- Job: holds the thin rear wing of a model buggy down on its two supports, and spreads the screws' force.
- Datum: the wing's upper face and the midpoint between its two holes; x rearward, y sideways.
- Wing: polycarbonate, 0.8 mm thick, with 2.2 mm holes at y = ±7.
- A ridge in the wing rises 1.1 mm on the centre line; its tip ends about 3.4 mm ahead of the line of holes.
- Screws: two M2, with 90° countersunk heads of 4.5 mm, put in from above.
- Load: 20 N upward pull on the wing when the car is lifted by it, shared by both screws.
- Outdoors, in full view, and knocked when the car rolls over.
- 20,000 a year.

A countersunk M2 head is about 1.2 mm deep and the wing only 0.8 mm thick, so the head cannot seat in the wing itself. Each screw gets a 9.2 mm disc that rises as a cone to 2.2 mm. The countersink takes the head flush and leaves about 1 mm of plastic beneath it.

On the wing, 10 N per screw spreads over some 63 mm², or 0.16 MPa.

A bar 3.6 mm wide and 1.2 mm high joins the discs. It keeps them from turning and makes one part to handle instead of two. Reaching only 1.8 mm forward, it stays clear of the ridge.

Unfilled PA6 is tough enough for roll-overs. The washer is moulded flat: the underside is plain, and cones, bar and countersinks all open upward, so the tool needs no slides. The discs thin to 0.7 mm at the rim.

CAD program (OpenSCAD, mm):

```openscad
// Wing washer.

$fn = 96;

DRAFT = 1;
SIDES = [1, -1];
CLEAR = 2.2;
WING_SCREW = [205.5, 7, 0];

SINK_D = 4.5;

WASHER_T = 2.2;

eps = 0.01;

// Block on z = 0, centred in x and y, its sides leaning in by DRAFT degrees
module drafted_block(size) {
    inset = 2 * size.z * tan(DRAFT);
    linear_extrude(height = size.z, scale = [1 - inset / size.x, 1 - inset / size.y])
        square([size.x, size.y], center = true);
}

module washer() {
    rotate_extrude()
        polygon([[0, 0], [4.6, 0], [4.6, 0.7], [2.7, WASHER_T], [0, WASHER_T]]);
}

// 90 degree countersunk hole, going down from z = 0
module csk_hole(depth) {
    rotate_extrude()
        polygon([
            [0, -depth],
            [CLEAR / 2, -depth],
            [CLEAR / 2, -(SINK_D - CLEAR) / 2],
            [SINK_D / 2 + eps, eps],
            [0, eps]
        ]);
}

difference() {
    union() {
        drafted_block([3.6, 2 * WING_SCREW.y, 1.2]);
        for (s = SIDES)
            translate([0, s * WING_SCREW.y, 0])
                washer();
    }
    for (s = SIDES)
        translate([0, s * WING_SCREW.y, WASHER_T])
            csk_hole(depth = 3);
}
```
